A palletizing robot's last gear unit turns the gripper. This part joins the two and carries the vacuum tube. 400 a year.

Datum: the output's face. Angles run counter-clockwise from the dowel hole, seen from above.

1. Output: Ø74, eight M5 threads on a 62 mm circle. Its Ø20 bore, inside an O-ring, holds grease.
2. The unit's fixed case, Ø88, ends 3 mm above that face; stay clear.
3. Tool face: ISO 9409-1-50-4-M6, 13 mm below: four M6 on Ø50, a Ø31.5 H7 recess and a Ø6 dowel hole at radius 25.
4. A coil of 6 mm tube lies on the part round the case and spreads to 95 mm radius. It ends in an M5 elbow (radius 56, −90°) and an M4 clip (radius 55, −35°).
5. A Ø6 pin at radius 64, 45°, marks zero.
6. Load 10 kg; peak torque 98 N m.

The tube coil spreads to 95 mm radius, so the part is a disc of Ø192, only 7 mm thick out there to stay light. Only the middle carries load. It is 13 mm thick, which puts the tool face where it belongs.

A 2 mm lip fits round the Ø74 output and centres the disc. The lip is Ø84 outside and stops 1 mm short of the fixed case.

Eight M5 screws enter from below, heads sunk 1 mm under the tool face. At peak each has to pass 98/(8 × 0.031) = 395 N, which friction holds. They are turned 22.5° from the M6 threads, leaving 4.4 mm of metal between.

The Ø31.5 recess is 6.5 mm deep and does not break through, so the remaining 6.5 mm closes the grease bore on its O-ring.

6061-T6 is turned from both sides. Bolt pattern, air port, clip thread and zero hole follow, then tumbling and anodising with the fits masked.

The model, in CadQuery:

```python
"""Tool disc. Z points up from the tool face; the output's face, the brief's datum, lies at z = 13."""

import math
import cadquery as cq

TOOL_Y = -125
GAUGE_D = 6  # both links of each axis have a reamed hole; the zeroing gauge's pins enter both only at the axis's zero
LEAD_IN = 0.5


def polar(r, angle, about=(0, 0)):
    return (about[0] + r * math.cos(math.radians(angle)), about[1] + r * math.sin(math.radians(angle)))


def ring(pcd, count, start=0, about=(0, 0)):
    return [polar(pcd / 2, start + 360 * k / count, about) for k in range(count)]


WRIST_Y = (-65, -18)
J4_GAUGE_AT = polar(64, 45)  # a plain pin goes through the tool disc into the housing
J4_OUTPUT_D = 74
J4_OUTPUT_Z = -47
DISC_D, DISC_T, DISC_HUB_D, DISC_PCD, DISC_FITTING = 192, 7, 84, 62, polar(56, -90)
DISC_CLIP_R, DISC_CLIP_ANGLE = 55, -35  # the clip takes the coil's pull off the fitting
DISC_SEAT = WRIST_Y[0] + J4_OUTPUT_Z - TOOL_Y
TOOL_DISC = [(0, 6.5), (15.75, 6.5), (15.75, 0.5), (16.25, 0), (DISC_D / 2 - 1, 0), (DISC_D / 2, 1), (DISC_D / 2, DISC_T - 1), (DISC_D / 2 - 1, DISC_T), (DISC_HUB_D / 2, DISC_T), (DISC_HUB_D / 2, DISC_SEAT + 2),
             (J4_OUTPUT_D / 2 + 0.5, DISC_SEAT + 2), (J4_OUTPUT_D / 2, DISC_SEAT + 1.5), (J4_OUTPUT_D / 2, DISC_SEAT), (0, DISC_SEAT)]
DISC_HOLES = ring(DISC_PCD, 8, 22.5)
DISC_TOOL_THREADS = ring(50, 4, 45)
DISC_DOWEL = (25, 0)
DISC_CLIP_THREAD = polar(DISC_CLIP_R, DISC_CLIP_ANGLE)

disc = cq.Workplane("XZ").polyline(TOOL_DISC).close().revolve(360, (0, 0, 0), (0, 1, 0))

result = (
    disc.copyWorkplane(cq.Workplane("XY"))
    # counterbored screw holes
    .pushPoints(DISC_HOLES).circle(5.5 / 2).cutBlind(DISC_SEAT)
    .pushPoints(DISC_HOLES).circle(10 / 2).cutBlind(6)
    # M6 tool threads, M5 air fitting and M4 clip
    .pushPoints(DISC_TOOL_THREADS).circle(6 / 2).cutBlind(DISC_SEAT)
    .pushPoints([DISC_FITTING]).circle(5 / 2).cutBlind(DISC_T)
    .pushPoints([DISC_CLIP_THREAD]).circle(4 / 2).cutBlind(DISC_T)
    # dowel and gauge holes, with their lead-ins
    .pushPoints([DISC_DOWEL]).circle(6 / 2).cutBlind(DISC_SEAT)
    .pushPoints([J4_GAUGE_AT]).circle(GAUGE_D / 2).cutBlind(DISC_T)
    .edges(cq.selectors.NearestToPointSelector((*DISC_DOWEL, 0))).chamfer(LEAD_IN)
    .edges(cq.selectors.NearestToPointSelector((*J4_GAUGE_AT, 0))).chamfer(LEAD_IN)
)
```
